- A carer steers a reclining wheelchair by this handle. It folds flat behind the backrest when the chair serves as part of a bed.
- Datum: its pivot axis, which runs across the chair. Two pivot stubs, 16 mm in diameter, end 193 mm either side of the middle; the handle is welded to them.
- Folded, it lies against the backrest and points toward the head. A cross tube there has its near face 202 mm from the pivot, and fingers must fit in front of it.
- Folded out, it turns by 77.5 degrees and is latched on one side only.
- Load: 300 N at the grip, in any direction.
- Bare hands, daily disinfectant.
- 300 a year.

A single U of round tube gives two legs and a grip with no joint under the hand. I take 19 x 1.2 mm in S355. The legs' centre lines stand 183.5 either side of the middle, which puts their outer faces on the stubs at 193.

The grip's centre line is 165 from the pivot. That leaves about 28 mm to the cross tube for fingers, and still some length to hold when the bar is out.

Only one side is latched, so one leg may have to take the whole moment: 300 N x 0.165 m = 50 N m. With a section modulus of 281 mm³ that is 176 MPa, half the yield stress. In mild steel the margin would be thin.

Both bends have a centre-line radius of 40, so one tool makes them. The legs run 12 mm past the pivot, so that the stubs are welded to full tube and not to its cut edge.

The part in FreeCAD (millimetres):

```python
"""Push bar."""

import math

import FreeCAD as App
import Part
from FreeCAD import Vector

LINK_T = 6
FLANGE_T, END_PLAY = 1.5, 0.5  # the room for a bush's flange, and what the flange leaves of it
STUB_L = (14, 38, 53)
DECK_W = 430
OUTER_Y = DECK_W / 2 - LINK_T  # inside faces of the outer bars
RAIL_D = 19
RAIL_WALL = 1.2
PUSH_L = 165
PUSH_R = 40
PUSH_Y = OUTER_Y - FLANGE_T - END_PLAY - STUB_L[0] - RAIL_D / 2

PUSH_PATH = [
    Vector(12, PUSH_Y, 0),
    Vector(-PUSH_L, PUSH_Y, 0),
    Vector(-PUSH_L, -PUSH_Y, 0),
    Vector(12, -PUSH_Y, 0),
]

path = PUSH_PATH
radius = PUSH_R
d = RAIL_D
wall = RAIL_WALL

# centre line, its square corners rounded
edges = []
start = path[0]
for before, corner, after in zip(path, path[1:], path[2:]):
    back = (before - corner).normalize()
    ahead = (after - corner).normalize()
    bend_start = corner + back * radius
    bend_end = corner + ahead * radius
    bend_mid = corner + (back + ahead) * (radius * (1 - math.sqrt(0.5)))
    edges.append(Part.LineSegment(start, bend_start).toShape())
    edges.append(Part.Arc(bend_start, bend_mid, bend_end).toShape())
    start = bend_end
edges.append(Part.LineSegment(start, path[-1]).toShape())
line = Part.Wire(edges)

way = (path[1] - path[0]).normalize()
outside = Part.Wire([Part.makeCircle(d / 2, path[0], way)])
inside = Part.Wire([Part.makeCircle(d / 2 - wall, path[0], way)])

result = line.makePipeShell([outside], True, False).cut(line.makePipeShell([inside], True, False))
Part.show(result)
```
